Behind the dark window of a robot's bumper, infrared emitters and receivers stand in pairs on a flat board. Light that the window throws back would blind a receiver. Design the piece that parts one emitter from its receiver.

Take the board's front edge and top face as zero. The board is 1.6 thick and reaches more than 11 mm back from the edge. The window's inner face stands 9.2 ahead of the edge at the bottom and 9.05 at the top. The light passes to it through a slot in the bumper's wall, open from 2.6 below the board's top face to 9.4 above it. That wall begins about 7.5 ahead of the edge.

The piece bears no load, but it must stay tight to the window when the bumper knocks furniture. There are five pairs in each robot, so 1,500,000 pieces a year.

The barrier has to touch the window, because any gap lets light cross from emitter to receiver. A rigid wall would need a close fit to a window that leans and gets knocked. Black foam takes up the difference.

It is cut from 2 mm sheet on a steel-rule die, which suits 1.5 million flat pieces. The outline is a rectangle with a step in its lower edge. The rear part stands on the board for 8.5 mm and gives the glue its area. The front part begins 0.2 ahead of the board's edge and hangs 2.3 below the top face, so that it fills the height of the slot.

Its front edge reaches 9.46, so the window squeezes it by 0.3 at the bottom and 0.4 at the top. At 11.4 high, it leaves 0.3 above and below in the slot and slips in without catching.

CAD program (build123d, mm):

```python
"""Sensor baffle. Black foam between an emitter and its receiver, pressed against the window so that no light comes back from it.

x runs forward from the robot's upright axis, y up from the floor, z through the foam; the board's front edge and top face lie at x = 154.5, y = 45.6.
"""

from math import radians, tan
from build123d import *

ADD = Mode.ADD
DRAFT = 0.6
THIN = 2
BOARD_T = 1.6
BUMPER_R = 165.3
BUMPER_FOOT = 21.5
WINDOW_Z = (40, 58)
WINDOW_T = 1.4
SENSOR_R = (143, 154.5)
SENSOR_Z = 44
BAFFLE_R = 146


def outline(*corners):
    """A polygon; a third number rounds that corner."""
    points = [corner[:2] for corner in corners]
    if sum(a[0] * b[1] - a[1] * b[0] for a, b in zip(points, points[1:] + points[:1])) < 0:
        points.reverse()
    with BuildSketch() as plan:
        Polygon(*points, align=None)
        for x, y, *radius in corners:
            if radius and radius[0]:
                fillet(plan.vertices().sort_by_distance((x, y))[0], radius[0])
    return plan.sketch


def drawn(plans, z0, z1, draft=DRAFT, on=Plane.XY):
    """Plans extruded from z0, where they have their size, to z1, narrowing by the draft."""
    faces = [face for plan in (plans if isinstance(plans, list) else [plans]) for face in plan.faces()]
    faces = [on.offset(z0).location * (face if face.normal_at().Z * (z1 - z0) > 0 else -face) for face in faces]
    return [extrude(face, abs(z1 - z0), taper=draft, mode=Mode.PRIVATE) for face in faces]


def prism(plans, z0, z1, mode=ADD, draft=DRAFT, on=Plane.XY):
    return add(drawn(plans, z0, z1, draft, on), mode=mode)


def slab(plans, z0, z1, mode=ADD, on=Plane.XY):
    """Plans extruded without draft."""
    return prism(plans, z0, z1, mode, 0, on)


def bumper_r(z):
    return BUMPER_R - (z - BUMPER_FOOT) * tan(radians(DRAFT))


seat, edge, front, (low, high) = SENSOR_Z + BOARD_T, SENSOR_R[1] + 0.2, bumper_r(SENSOR_Z) - WINDOW_T + 0.3, WINDOW_Z
with BuildPart() as baffle:
    slab(outline((BAFFLE_R, seat), (edge, seat), (edge, low + 3.3), (front, low + 3.3), (front, high - 3.3), (BAFFLE_R, high - 3.3)), 0, THIN)

result = baffle.part
```
